Mechanics look at a drive chain and reach its joining link through hatches in a vehicle's flank. Please design the lid for one hatch; the opposite hand must be served by the same piece. Positions are (forward of mid-vehicle, above ground) in mm.

- The opening's corners are (80, 280), (116, 280), (150, 370) and (80, 370).
- M5 threads in the 4 mm case plate lie at (71, 271), (121, 271), (163, 379) and (71, 379).
- A 1.5 mm sponge seal lies between, and a 1 mm washer at each screw sets the gap.
- A bearing seat of 58 mm radius stands at (0, 330). The plate ends at height 392. A tyre of 225 mm radius turns about (358, 225).

It sees mud, stones and hosing, but no working load. 800 a year.

This is a flat plate whose outline follows the opening, about 18 mm larger all round. That margin holds the seal and the screws. It leaves 4 mm to the bearing seat and to the plate's top edge, and keeps the corners outside the tyre's circle.

Aluminium 5052-H32 of 3 mm is light and stands up to weather. It is laser-cut, tumbled so that hands meet no sharp edge, and coated. There are no bends, countersinks or marks, so either face can lie outward and one piece fits both hands of hatch.

The 5.5 mm holes give the M5 screws 0.25 mm of play a side. Their centres lie about 9 mm inside the rim, which leaves some 6 mm of metal. The screws pull the plate down onto the washers, so the sponge is squeezed from 1.5 to 1 mm however hard they are tightened. The corners have a radius of 8.

CAD program (build123d, mm):

```python
"""Case cover."""

from build123d import *

COVER = [(62, 262), (128, 262), (176, 388), (62, 388)]
COVER_T = 3
COVER_SCREWS = [(71, 271), (121, 271), (163, 379), (71, 379)]
Z = Vector(0, 0, 1)


def at(point, z=Z, x=None):
    """A place: its origin, and where its own z and x point."""
    return Plane(origin=point, z_dir=z, x_dir=x).location


def holes(d, points, axis=Z, length=30):
    """Holes of that length about each point, in the piece that is being built."""
    with Locations(*[at(p, axis) for p in points]):
        Cylinder(d / 2, length, mode=Mode.SUBTRACT)


def rounded(outline, radius):
    with BuildSketch(mode=Mode.PRIVATE) as sketch:
        Polygon(*outline, align=None)
        fillet(sketch.vertices(), radius)
    return sketch.sketch


t = COVER_T
hole = 5.5
window = None

with BuildPart() as cover:
    with BuildSketch():
        add(rounded(COVER, 8))
        if window:
            add(rounded(window, 12), mode=Mode.SUBTRACT)
    extrude(amount=t / 2, both=True)
    holes(hole, COVER_SCREWS)

result = cover.part
```
